A nut on this screw, inside a press brake's hollow piston, sets where the piston stops; 300 are needed a year. In millimetres up from the barrel's top face, the M90 x 4 nut, 80 high, travels between −340 and −150, the piston's hollow floor rises to −340, and a piston ring of 98 mm bore passes round the screw, which leaves through a sealed 95 mm bore, rests on a 130 mm thrust washer at 5, and carries a worm wheel of 63 mm bore (33 to 75, key 18 x 11 x 32), a 40 x 68 mm thrust bearing just above it and a 40 mm guide bush up to 135, all in a housing 134 mm wide. The landed piston pulls down with up to 573 kN, oil at 225 bar pushes the screw up with 159 kN, and the wheel turns it unloaded with at most 184 N m.

The screw hangs in the cylinder, pulled down by the piston and pushed up by the oil, so it needs a shoulder for each direction. It is turned in one piece from 42CrMo4 bar.

- **Thread:** its lead angle is only 0.8 degrees, so the load can't turn it. A rounded 84.6 mm run-out just clears the thread's root and carries 573,000 / 5,621 = 102 MPa.
- **Stem:** at 95 mm it passes the piston's ring, and its lower end stops the nut at the top of its travel.
- **Collar:** 130 mm across and 28 mm thick, it sees 573,000 / (π × 95 × 28) = 69 MPa in shear. A 3 mm fillet eases its root.
- **Upper shoulder:** the 63 mm seat ends 0.2 mm above the wheel, so the upward thrust goes to the bearing and not through the wheel. The pressure there is 159,000 / 1,760 = 90 MPa.
- **Tip:** it ends 2 mm above the highest position of the piston's hollow floor.

The model, in CadQuery:

```python
"""Stop screw, upright on the z axis. Heights count from the floor: the barrel's top face, the brief's zero, is at z = 2040."""

import cadquery as cq

STROKE = 119
DAYLIGHT = 389
STOP_TRAVEL = 110
TABLE_TOP, RAM_BOTTOM = 882, 1233
RAM_UP = TABLE_TOP + DAYLIGHT - RAM_BOTTOM
RAM_DOWN = STROKE - RAM_UP
BARREL_Z = (1680, 2040)
PISTON_Z = (1826, 1906)
STOP_THREAD = (90, 4)
RING_T = 45
STOP_UNDERCUT, COLLAR_R = (84.6, 12), 3  # diameter and width of the thread's rounded run-out; the fillet under the collar
STOP_NUT_H = 80
RING_Z = PISTON_Z[1] - RING_T
STOP_NUT_Z = RING_Z - RAM_DOWN - STOP_NUT_H
STEM_D = 95
THRUST_T = 5
WHEEL_SEAT = 63
WHEEL_Z = (2073, 2115)
BUSH_FLANGE = 5
WHEEL_KEY = (18, 11, 32)
WHEEL_KEY_SINK = 7
THRUST_BEARING = (40, 68, 19)
THRUST_BEARING_Z = WHEEL_Z[1] + 0.2
BOX_BOSS_TOP = 2170
WORM_Z = 2095
SCREW_COLLAR = 130
SCREW_JOURNAL = THRUST_BEARING[0]


def rim(radius, z):
    """Picks the circular edge of a given radius at height z."""
    return lambda e: e.geomType() == "CIRCLE" and abs(e.radius() - radius) < 0.01 and abs(e.Center().z - z) < 0.01


collar, tip, thread_top, shoulder, top = BARREL_Z[1] + THRUST_T, STOP_NUT_Z + 2, STOP_NUT_Z + STOP_NUT_H + STOP_TRAVEL, THRUST_BEARING_Z, BOX_BOSS_TOP + BUSH_FLANGE
r, stem, seat, journal = STOP_THREAD[0] / 2, STEM_D / 2 - 0.03, WHEEL_SEAT / 2 - 0.03, SCREW_JOURNAL / 2 - 0.03
root, run_out = STOP_UNDERCUT[0] / 2, thread_top - STOP_UNDERCUT[1]

screw = (
    cq.Workplane("XZ")
    .polyline([
        (0, tip), (r - 2.5, tip), (r, tip + 2.5), (r, run_out - 6), (root, run_out), (root, thread_top), (stem - 1, thread_top), (stem, thread_top + 3),
        (stem, collar), (SCREW_COLLAR / 2, collar), (SCREW_COLLAR / 2, WHEEL_Z[0]), (seat, WHEEL_Z[0]), (seat, shoulder - 0.5), (seat - 0.5, shoulder), (journal, shoulder),
        (journal, top - 1.5), (journal - 1.5, top), (0, top),
    ])
    .close()
    .revolve(360, (0, 0, 0), (0, 1, 0))
)
screw = screw.edges().filter(rim(root, run_out)).fillet(10)
screw = screw.edges().filter(rim(root, thread_top)).fillet(2.5)
screw = screw.edges().filter(rim(stem, collar)).fillet(COLLAR_R)

key_floor = WHEEL_SEAT / 2 - WHEEL_KEY_SINK
keyway = (
    cq.Workplane("YZ", origin=(key_floor, 0, WORM_Z))
    .slot2D(WHEEL_KEY[2], WHEEL_KEY[0], 90)
    .extrude(WHEEL_SEAT - key_floor)
)

result = screw.cut(keyway)
```
